Two taper roller bearings of 65 mm bore carry the free-turning spindle of a welding positioner. This part sits on the spindle between their inner rings, 137 mm apart nominally, and a nut clamps all three; its length decides the bearings' end play, which must be 0.02 to 0.05 mm. The rings' facing ends are about 70 mm across. The spindle is 65 mm at its seats and 63 mm between. The part goes in from the rear, through an outer ring already fitted, which leaves 85 mm. Round it is a 92 to 93 mm bore packed with grease, which must flow through both bearings and should not need a large fill. It turns slowly with the spindle. Annual quantity: 40.

End play is a matter of hundredths, and no two bearing pairs measure alike. So the part is turned from S355 tube, and its second face is cut last, to suit the pair it will serve. Nominal length is 137 mm.

A 66 mm bore slides over the 65 mm seats. The ends are 72 mm across, enough to cover the inner rings' faces while leaving the rollers open to grease.

Between the ends the diameter grows to 84 mm. A plain 72 mm sleeve would work as a spacer, but would leave much more room to fill with grease. At 84 mm the part still passes the 85 mm opening of the rear outer ring. The change of diameter is a 45° cone that starts 6 mm from each end. The outer edges of both end faces are broken by 0.5 mm.

The model, in FreeCAD:

```python
"""Idler spacer. The nut clamps both cones on it; its length sets the bearings' end play, 0.02 to 0.05. Its thick middle keeps the grease room small."""

import FreeCAD as App
import Part
from FreeCAD import Vector

FRONT_CUP = 77
BACK_CUP = -60
SPACER_D, SPACER_END, SPACER_NECK, SPACER_BORE, SPACER_L, SPACER_EDGE = 84, 72, 6, 66, FRONT_CUP - BACK_CUP, 0.5       # it passes through a cup


def half_section(points):
    """Radius and height, to be revolved about Z."""
    corners = [Vector(r, 0, z) for r, z in points]
    return Part.Face(Part.makePolygon(corners + corners[:1]))


SPACER_OUTLINE = [(SPACER_END / 2 - SPACER_EDGE, 0), (SPACER_END / 2, SPACER_EDGE), (SPACER_END / 2, SPACER_NECK), (SPACER_D / 2, SPACER_NECK + (SPACER_D - SPACER_END) / 2)]

spacer = half_section([
    (SPACER_BORE / 2, 0),
    *SPACER_OUTLINE,
    *[(r, SPACER_L - z) for r, z in SPACER_OUTLINE[::-1]],
    (SPACER_BORE / 2, SPACER_L),
]).revolve(Vector(0, 0, 0), Vector(0, 0, 1), 360)

result = spacer
Part.show(result)
```
